On a firefighting monitor, water leaves a turning joint upward and must go off to one side. Taking the bend's corner as datum, the joint's housing ends 115 mm below it and the next pipe starts 199 mm to the side; both are stainless and 110 mm outside, the housing 96 inside and the pipe 98, and are welded on. A plate with a control box is welded to the back. Two M20 × 1.5 ports are needed on top, 88 and 160 mm along the side run, with their faces 69 mm above the axis: one for a screw plug, one to carry a sprayer that gets its water elsewhere. The line is tested at 16 bar and passes 80 l/s. The jet's 3.9 kN recoil acts up to 360 mm from the side end. It stands in the open near fires, and 60 are made a year.

With 115 mm of height, a long-radius pipe elbow of 152 mm doesn't fit, and any bought elbow would still need two bosses welded on. A sand casting in 304 gives bend and bosses at once, and its pattern is affordable at 60 a year. The 95 mm bend radius leaves a straight of 20 mm below and 104 mm to the side, so both ends can be faced and welded.

One core forms the 98 mm bore, so the wall is 6 mm throughout. The bore is 1 mm wider all round than the housing's, and runs on into the next pipe without a step. At the side end the recoil bends it with 3.9 × 0.36 = 1.4 kN m, or 29 MPa; pressure adds 13 MPa.

The bosses are 40 mm across, which leaves 10 mm round the thread, and blend into the pipe with 3 mm radii. They give 20 mm of depth before the bore. The threads break through into the water, so plug and sprayer stud must both seal.

The part in CadQuery (millimetres):

```python
"""Top elbow. The origin is the bend's corner; y points up, and the side run goes toward -x."""

import cadquery as cq

GLAND_D = 20
CAST_WALL = 6
SLEW_Z = 846
ELEVATION_X = -185
WATERWAY_D = 110
WATERWAY_TOP = 975
TOP_BEND = 95
NECK_L = 14
SPRAYER_X, GAUGE_X, BOSS_D, BOSS_Z = -160, -88, 40, 1044


def bent_rod(d, corners, bend):
    """A round rod that runs up to the corner, then bends toward -x."""
    start, corner, end = corners
    path = (
        cq.Workplane("XY")
        .moveTo(*start)
        .lineTo(corner[0], corner[1] - bend)
        .tangentArcPoint((corner[0] - bend, corner[1]), relative=False)
        .lineTo(*end)
    )
    profile = cq.Plane(origin=(*start, 0), xDir=(0, 0, 1), normal=(0, 1, 0))
    return cq.Workplane(profile).circle(d / 2).sweep(path)


WATERWAY_X = ELEVATION_X - NECK_L


def top_elbow_line(past=0):
    return [(0, SLEW_Z + NECK_L - WATERWAY_TOP - past), (0, 0), (WATERWAY_X - past, 0)]


def top_elbow_body():
    bosses = (
        cq.Workplane("XZ")
        .pushPoints([(SPRAYER_X, 0), (GAUGE_X, 0)])
        .circle(BOSS_D / 2)
        .extrude(-(BOSS_Z - WATERWAY_TOP))
    )
    return (
        bent_rod(WATERWAY_D, top_elbow_line(), TOP_BEND)
        .union(bosses)
        .edges("%BSPLINE")
        .fillet(3)  # the feet of the bosses
    )


gland_holes = (
    cq.Workplane("XZ", origin=(0, BOSS_Z - WATERWAY_TOP, 0))
    .pushPoints([(SPRAYER_X, 0), (GAUGE_X, 0)])
    .circle(GLAND_D / 2)
    .extrude(35)
)

elbow = (
    top_elbow_body()
    .cut(bent_rod(WATERWAY_D - 2 * CAST_WALL, top_elbow_line(1), TOP_BEND))
    .cut(gland_holes)
)

result = elbow
```
